Six short posts stand on a robot's deck and carry the rails to which a crane is bolted. Each post needs a base.

- Post: square tube 50 x 50 x 2, upright, closed at its top by a welded cap. Its middle is the datum.
- Deck: two tapped M10 holes, 9 mm inboard of the datum, 42 mm ahead of it and 42 mm behind. Bolt flanges are 22.3 mm in diameter.
- The crane is a welded frame, so the posts must be able to shift by 2.5 mm inboard or outboard before they are tightened.
- Load: 1.4 kN up or down through the post, when the crane lifts.
- The base may not stand out beyond the post's inboard or outboard face.

Outdoors, painted together with the post. 600 a year.

A flat S235 plate, laser-cut and welded under the tube, does it. It is as wide as the post, 50 mm, and 112 mm long, so it grows only fore and aft, where the bolts are. A bolt's flange then ends about 6 mm from the tube's wall, enough for the weld.

Thickness follows from the lift. 1.4 kN shared by two bolts, 17 mm out from the tube's wall, is 12 N m on a section of 50 x 5 mm: 57 MPa.

The 11 mm bolt holes are slots, 5 mm longer across the robot, which gives the 2.5 mm of shift either way. An 8 mm hole in the middle vents the tube, which cap and foot would otherwise shut while it is welded.

CAD program (CadQuery, mm):

```python
"""Post foot."""

import cadquery as cq

RAIL_X = 400
POST_TUBE = (50, 50, 2)
FOOT_L = 112
FOOT_BOLTS = 84
FOOT_BOLT_X = 366
FOOT_SLIDE = 5
PLATE_T = 5
THREAD = {5: (0.8, 8, 5.4, 11.8, 1, 5.5), 6: (1, 10, 6.6, 14.2, 1.1, 6.6), 8: (1.25, 13, 8.1, 18, 1.2, 9), 10: (1.5, 15, 9.2, 22.3, 1.5, 11), 12: (1.75, 18, 11.5, 26, 1.8, 13.5)}
HOLE = {d: row[-1] for d, row in THREAD.items()}
POST_X = RAIL_X - POST_TUBE[0] / 2

foot = (
    cq.Workplane("XY")
    .box(POST_TUBE[0], FOOT_L, PLATE_T)
    .edges("|Z")
    .fillet(5)
    .faces(">Z")
    .workplane(origin=(FOOT_BOLT_X - POST_X, 0, 0))
    .rarray(1, FOOT_BOLTS, 1, 2)  # the rails are set to the crane's width
    .slot2D(FOOT_SLIDE + HOLE[10], HOLE[10])
    .cutThruAll()
    .faces(">Z")
    .workplane(origin=(0, 0, 0))
    .hole(2 * 4)  # vents the post
)

result = foot
```
